A 4 mm plastic tube guides filament in a 3D printer and is gripped at both ends by a compression fitting; this part closes each fitting. The fitting's body has a spigot with an M8×1 outside thread, 5.9 mm long up to the spigot's end, which is the datum. A soft brass ring round the tube, 5.7 mm in diameter, stands 4.8 mm out of the spigot, and its outer end slopes down to 4.6 mm. Screwing this part on must press the ring into the spigot and onto the tube, hard enough to hold against the filament's push of about 50 N. Assemblers already hold the body with a 10 mm spanner. With two in each printer, 60,000 are needed a year.

The part is a nut with a conical seat inside. It is turned from 10 mm hexagon bar, so the assembler's second spanner is the same size as the first. That leaves 1 mm of wall outside the M8 thread at the flats. Free-cutting brass C360 suits the fine thread and short machining times.

The thread is 7 mm deep. When the cap first touches the ring, the spigot has entered 5.5 mm, so 1.5 mm remain for tightening. Beyond the thread the 7 mm bore goes on and ends in the drill's own cone. That cone meets the ring's narrow end and presses it inward, so the seat needs no extra tool.

A 4.2 mm hole lets the tube through. The cap is 12 mm long, and the hexagon's corners are chamfered at both ends.

The part in FreeCAD (millimetres):

```python
"""Fitting cap. z = 0 is its open end; the spigot's end lies at z = 5.5 when the cap first touches the ring."""

import math
import FreeCAD as App
import Part
from FreeCAD import Vector

FITTING_FLATS = 10
CAP_LONG = 12
CAP_THREAD = 7
CAP_SEAT = 9.55
PZ = Vector(0, 0, 1)


def turned(profile):
    """A profile of (radius, z), revolved about z."""
    points = [Vector(r, 0, z) for r, z in profile]
    half = Part.Face(Part.makePolygon(points + points[:1]))
    return half.revolve(Vector(0, 0, 0), PZ, 360)


def hexagon(flats, span):
    corner = flats / math.sqrt(3)
    points = [
        Vector(corner * math.cos(math.radians(60 * i)), corner * math.sin(math.radians(60 * i)), span[0])
        for i in range(6)
    ]
    section = Part.Face(Part.makePolygon(points + points[:1]))
    return section.extrude(PZ * (span[1] - span[0]))


def cap_profile():
    """A hexagon, M8x1 inside, and the cone that presses on the brass ring."""
    corner = FITTING_FLATS / math.sqrt(3)
    return [(4, 0), (5, 0), (corner, 0.5), (corner, CAP_LONG - 0.5), (5, CAP_LONG), (2.1, CAP_LONG), (2.1, CAP_SEAT + 0.85), (3.5, CAP_SEAT), (3.5, CAP_THREAD), (4, CAP_THREAD)]


# The seam of the turned body lies at the middle of a flat, so it splits no corner chamfer
cap = turned(cap_profile()).rotated(Vector(0, 0, 0), PZ, 30)
cap = cap.common(hexagon(FITTING_FLATS, (0, CAP_LONG)))

result = cap
Part.show(result)
```
